When a battery is slid forward in an aircraft it must find its power plug although neither sits exactly in place, so the plug needs a holder that can shift about 0.6 mm in any direction across the push. The holder sits on the front face of a bulkhead, on two shoulder screws 12.5 mm each side of the plug's axis, with shoulders 4 mm in diameter and 6 mm long under 7 mm heads; the plug, an XT60 body of 16 x 8 mm, points aft through a window in the bulkhead, and its two 3.6 mm leads leave forward, 7.2 mm apart. Allow 50 N of forward push on the plug; 1,000 holders are needed a year.

The push comes from behind, so the plug is bonded into a pocket that is open at the back and closed in front by a 1 mm lip. The pocket is 16.2 x 8.2 mm and 4.5 mm deep. Round its edge the lip offers about 49 mm² in shear, so 50 N makes only 1 MPa. An opening of 13 x 6 mm in the lip lets the leads out.

Two 5.2 mm holes on the 4 mm shoulders give the 0.6 mm of float, and the 7 mm heads still hold the piece. It is 5.5 mm thick under 6 mm shoulders, so the screws can be tightened fully without clamping it. Powder printing holds such a size only to about ±0.3 mm: a bar drawn 5.8 mm thick may come out at 6.1 mm, and is then clamped and cannot float. One drawn 5.5 mm thick comes out at 5.8 mm at most, which leaves at least 0.2 mm of play. A pocket that comes out too tight for the plug is eased with a file. A screw hole may come out at 4.9 mm, which leaves only 0.45 mm of float; such a hole is drilled out to 5.2 mm.

The outline is a plain rounded bar, 35 x 13 mm. At 1,000 a year so small a piece does not repay a mould, so it is printed in PA12 powder, which also needs no draft in the pocket.

The part in FreeCAD (millimetres):

```python
"""Plug mount. z points ahead. The XT60 is bonded in against a lip; the oversize holes float on two shoulder screws."""

import FreeCAD as App
import Part
from FreeCAD import Vector

GLUE = 0.1  # bond line
XT60 = (16, 16, 8)
PLUG_MOUNT, PLUG_SEAT, PLUG_FLOAT, PLUG_SCREW_Y = (35, 13, 5.5), 4.5, 0.6, 12.5  # the aircraft's plug floats, and so carries none of the battery's weight
SHOULDER_D = 4


def centred_box(length, width, height):
    """A box centred on the z axis, standing on z = 0."""
    return Part.makeBox(length, width, height, Vector(-length / 2, -width / 2, 0))


length, width, height = PLUG_MOUNT
r = width / 2
x = length / 2 - r
outline = Part.Wire([
    Part.LineSegment(Vector(-x, -r, 0), Vector(x, -r, 0)).toShape(),
    Part.Arc(Vector(x, -r, 0), Vector(x + r, 0, 0), Vector(x, r, 0)).toShape(),
    Part.LineSegment(Vector(x, r, 0), Vector(-x, r, 0)).toShape(),
    Part.Arc(Vector(-x, r, 0), Vector(-x - r, 0, 0), Vector(-x, -r, 0)).toShape(),
])
mount = Part.Face(outline).extrude(Vector(0, 0, height))

window = centred_box(XT60[1] - 3, XT60[2] - 2, height)
corners = [e for e in window.Edges if e.BoundBox.ZLength > height / 2]
window = window.makeFillet(1, corners)
holes = [
    Part.makeCylinder(SHOULDER_D / 2 + PLUG_FLOAT, height, Vector(sx, 0, 0))
    for sx in (PLUG_SCREW_Y, -PLUG_SCREW_Y)
]
seat = centred_box(XT60[1] + 2 * GLUE, XT60[2] + 2 * GLUE, PLUG_SEAT)

for tool in [window, *holes, seat]:
    mount = mount.cut(tool)

result = mount.removeSplitter()
Part.show(result)
```
